The struts of a fold-down ironing board push against the cabinet's floor. A bracket on each side takes that push and lets the struts swing.

Depths are from the wall's face, heights from the floor, widths from the cabinet's middle.

- A 6 mm cross rod, 200 long, joins the struts' feet. Its axis is at height 21, 64 in front of the wall's face, and it turns in the brackets.
- The struts' flat ends reach out to width 85.
- The floor is wood: a rail from 79 to 6 in front of the wall's face, then an 18 mm panel back to the cabinet's rear wall at 92 behind. Side walls stand at width 162.5.
- Thrust: 320 N per side, 645 N if one side takes it all, directed backward and 21 degrees downward.
- Fixings: 4.2 x 16 tapping screws.
- 6,000 a year, left and right together.

An angle in 3 mm DC01 steel: an upright web 38 mm high for the rod, and a foot 26 mm wide turned outward, where a screwdriver reaches it. The web's inner face stands at 86, which leaves 1 mm beside the strut's end.

The thrust line from the rod meets the floor 21 / tan 21° = 55 mm further back. The foot is 164 mm long and extends well past that point, so the load presses the bracket down and doesn't tip it. Three screws 58 mm apart take the backward push, one in the rail and two in the panel. At 645 N that is 200 N each.

The rod hole is 6.3 mm, for free turning. There are two, 71 mm either side of the middle, so the same piece turned half round serves the other side. It is blanked and pierced in one stroke, bent on the brake and zinc plated.

CAD program (CadQuery, mm):

```python
"""Floor bracket. The same either way round; the origin is on the floor, at the web's inner face and the middle of its length, 7 behind the wall's face.

FOOT_Z and FLOOR are heights from the cabinet's underside, 28 below the floor.
"""

import cadquery as cq

FRAME_W = 28
FLOOR = FRAME_W
CLEAR_42 = 4.6
PLATE = 3
ROD_HOLE = 6.3
FOOT_Y, FOOT_Z = -64, 49
ANGLE_H = 38
ANGLE_FOOT = 26
ANGLE_L = 164
ANGLE_Y = 7
ANGLE_HOLES = [(17, y) for y in (-58, 0, 58)]

bracket = (
    cq.Workplane("XZ")
    .polyline([
        (0, 0),
        (ANGLE_FOOT, 0),
        (ANGLE_FOOT, PLATE),
        (PLATE, PLATE),
        (PLATE, ANGLE_H),
        (0, ANGLE_H),
    ])
    .close()
    .extrude(ANGLE_L / 2, both=True)
)

# the bend, outside and inside
bracket = bracket.edges("|Y").edges(cq.selectors.NearestToPointSelector((0, 0, 0))).fillet(2 * PLATE)
bracket = bracket.edges("|Y").edges(cq.selectors.NearestToPointSelector((PLATE, 0, PLATE))).fillet(PLATE)

# the free corners of the web and the foot
bracket = bracket.edges("(|X and >Z) or (|Z and >X)").fillet(4)

floor_holes = cq.Workplane("XY").pushPoints(ANGLE_HOLES).circle(CLEAR_42 / 2).extrude(PLATE)
rod_holes = (
    cq.Workplane("YZ")
    .pushPoints([(s * (ANGLE_Y - FOOT_Y), FOOT_Z - FLOOR) for s in (-1, 1)])
    .circle(ROD_HOLE / 2)
    .extrude(PLATE)
)

result = bracket.cut(floor_holes).cut(rod_holes)
```
